- Four of these carry a small deck with a laser scanner above a robot's base plate.
- Heights from the floor: plate's top 91, deck's underside 147.
- Places, from the plate's centre: x = ±95 at y = -200, and x = ±84 at y = -110.
- The plate is 6 mm steel, the deck 3 mm aluminium. Both have 6.6 holes at these places, reached from below and from above.
- A motor driver's foot ends at x = ±75 beside the rear pair; keep at least 2 clear of it.
- Load: scanner and deck, well under 1 kg, plus jolts from 10 mm thresholds.
- The scanner looks 10 m and more ahead, so the deck must lie parallel to the plate.
- Indoors, 600 a year.

The load is next to nothing; what counts is length. The two pairs stand 90 mm apart, so a difference of 0.1 mm between them tilts the scanner's beam by 11 mm at 10 m. All four are therefore the same piece, sawn a little long from round 6061 bar and faced square in the lathe to 56 ±0.05 mm, so that no two differ by more than that 0.1. Sawn ends alone can differ by 0.3 mm, which is 33 mm at 10 m.

A diameter of 12 leaves 3 mm of metal round an M6 thread and 3 mm of air to the motor driver's foot. Bar of 16 would leave only 1 mm there.

Each end is tapped 15 deep. An M6 × 16 screw reaches 10 mm in through the steel plate and 13 mm through the thinner deck, so one screw length serves both ends without bottoming. The two core holes, points included, still leave about 17 mm of solid bar between them.

CAD program (build123d, mm):

```python
"""Short spacer, upright. Its origin is the middle of its lower end, which stands on the plate's top, 91 over the floor."""

from build123d import *

PITCH = {2: 0.4, 2.5: 0.45, 3: 0.5, 4: 0.7, 5: 0.8, 6: 1, 8: 1.25}
PLATE_Z = 85
PLATE_T = 6
PLATE_TOP = PLATE_Z + PLATE_T
LIDAR_DECK_Z = 147
SHORT_SPACER_D = 12
END_THREAD = 15


def turned(profile, angle=360):
    """A profile of (radius, z) turned about z."""
    with BuildPart() as body:
        with BuildSketch(Plane.XZ):
            Polygon(*profile, align=None)
        revolve(axis=Axis.Z, revolution_arc=angle)
    return body.part


def tapped(d, depth):
    """A blind thread down from z = 0; its core hole runs three pitches further."""
    core, floor = (d - PITCH[d]) / 2, -depth - 3 * PITCH[d]
    return turned([(0, 1), (d / 2, 1), (d / 2, -depth), (core, -depth), (core, floor), (0, floor - 0.6 * core)])


def on(plane, places, lift=0.0, flip=False):
    return [Location(plane) * Location((x, y, lift), (180 * flip, 0, 0)) for x, y in places]


def level(z):
    return Plane.XY.offset(z)


face = Face(Wire.make_circle(SHORT_SPACER_D / 2))
length = LIDAR_DECK_Z - PLATE_TOP

with BuildPart() as bar:
    extrude(face, length)
    add([place * tapped(6, END_THREAD) for place in on(level(length), [(0, 0)]) + on(Plane.XY, [(0, 0)], flip=True)], mode=Mode.SUBTRACT)

result = bar.part
```
